Four of these carry a carriage that hangs under a double rail, so the shop makes 200 a year. Datum: the shaft's centre at mid-length, x along it, y outward, z up.

The shaft is 10 across. A neck joins it to the rail's web on the inner upper side, and the web's underside is at z 4. The neck's outer face is at y 0, and its inner side leaves the shaft at z 2.2. A fixed plate lies at z 9. An open polymer liner, 12 outside and 28.4 long, clips in by a 6.2 mm pip that points down. A spring pushes on that pip from below with 40 N.

The carriage plate lies against the block at z −9. It brings M6 screws at x ±8, y 10 and a 4 mm dowel at x 0, y 12.5, which stands 5 into the block. The carriage's side is at y 16.5, and the next block along is 40 away, centre to centre. Midway between the two stands the lead nut's holder, 10 thick along x, and the nut itself reaches out to y −10 beside the blocks' near ends.

Loads: 700 N upward from the plate, or 180 N pulling down. Runs dry, in damp air.

The block must wrap the shaft and still pass the neck. Its 12 mm seat is therefore cut open only at the inner upper side, above z 1.5 and inward of y 0.8. A lip remains over the top of the liner and keeps the carriage from dropping.

That lip is 1.5 thick at its thinnest. Taken at that thickness all along, the 180 N and the spring's 40 N on a 3 mm lever give 220 × 3 / (29 × 1.5² / 6) = 61 MPa, well inside 6061. The block's top at z 7.5 stays 1.5 clear of the fixed plate.

It is milled from bar, and the seat is reamed while still closed so that the tool cuts all round. The opening comes last. A 6.3 mm hole from below takes the pip, which stops the liner from sliding or turning, and lets the spring reach it.

At 29 long it covers the liner's ends. Both M6 threads run right through. Anodising keeps off the damp.

CAD program (FreeCAD, mm):

```python
"""Bearing block."""

import math
import FreeCAD as App
import Part
from FreeCAD import Vector

M6_D = 6
LEAD_IN = 0.3  # chamfer at the mouth of every seat and tapped hole
DRILL_POINT = 140
REAM_STOCK, REAM_RUN_OUT = 0.2, 1
DOWEL_D = 4
DOWEL_HOLE = 5.5
CARRIAGE_W = 73
BOLT_Y = 30  # the carriage's two rows of M6 screws, measured from its middle
SHAFT_Y = 20
SHAFT_DROP = 9
BLOCK_L, BLOCK_W, BLOCK_H = 29, 26, 16.5
BLOCK_DROP = 18  # the face that carries the carriage plate
BLOCK_CHAMFER, BLOCK_R = 0.5, 0.8
BLOCK_HOLE_PITCH = 16
BLOCK_DOWEL_Y = 12.5  # the dowel places the block, and the shaft in its liner lines it up
MOUTH_Y, MOUTH_Z = 0.8, 1.5  # the lips of the opening that clears the rail's neck
LINER_OD = 12
PIP_HOLE = 6.3
BLOCK_OUT, BLOCK_FOOT = CARRIAGE_W / 2 - SHAFT_Y, SHAFT_DROP - BLOCK_DROP
UP = Vector(0, 0, 1)
RIGHT = Vector(1, 0, 0)
LEFT = Vector(-1, 0, 0)
SIDES = (-1, 1)
BLOCK_HOLES = [Vector(i * BLOCK_HOLE_PITCH / 2, BOLT_Y - SHAFT_Y, BLOCK_FOOT) for i in SIDES]
BLOCK_DOWEL, BLOCK_PIP = Vector(0, BLOCK_DOWEL_Y, BLOCK_FOOT), Vector(0, 0, BLOCK_FOOT)


def point_length(d):
    return d / 2 / math.tan(math.radians(DRILL_POINT / 2))


def drilled(d, depth, p, way):
    """A blind hole that ends in the drill's point."""
    hole = Part.makeCylinder(d / 2, depth, p, way)
    return hole.fuse(Part.makeCone(d / 2, 0, point_length(d), p + way * depth, way))


def lead_in(d, p, way):
    """A 90 degree countersink."""
    r = d / 2 + LEAD_IN
    return Part.makeCone(r, 0, r, p, way)


def seat(d, depth, p, way):
    """A hole with a lead-in."""
    return Part.makeCylinder(d / 2, depth, p, way).fuse(lead_in(d, p, way))


def cut_mouth(shape):
    """The opening of a bearing block and of its liner."""
    corner = Vector(-BLOCK_L, MOUTH_Y - BLOCK_W, MOUTH_Z)
    return shape.cut(Part.makeBox(2 * BLOCK_L, BLOCK_W, BLOCK_H, corner))


block = Part.makeBox(BLOCK_L, BLOCK_W, BLOCK_H, Vector(-BLOCK_L / 2, BLOCK_OUT - BLOCK_W, BLOCK_FOOT))
long_edges = [e for e in block.Edges if abs(e.CenterOfMass.x) < 1e-4]
block = block.makeFillet(BLOCK_R, long_edges)
end_edges = [e for e in block.Edges if abs(abs(e.CenterOfMass.x) - BLOCK_L / 2) < 1e-4]
block = block.makeChamfer(BLOCK_CHAMFER, end_edges)

block = block.cut(seat(LINER_OD, BLOCK_L, Vector(-BLOCK_L / 2, 0, 0), RIGHT))  # H7
block = block.cut(lead_in(LINER_OD, Vector(BLOCK_L / 2, 0, 0), LEFT))
block = cut_mouth(block)

for p in BLOCK_HOLES:
    block = block.cut(seat(M6_D, BLOCK_H, p, UP))
block = block.cut(seat(PIP_HOLE, -BLOCK_FOOT, BLOCK_PIP, UP))

# the dowel hole is drilled, then reamed
block = block.cut(drilled(DOWEL_D - REAM_STOCK, DOWEL_HOLE + REAM_RUN_OUT, BLOCK_DOWEL, UP))
block = block.cut(seat(DOWEL_D, DOWEL_HOLE, BLOCK_DOWEL, UP))

result = block.removeSplitter()
Part.show(result)
```
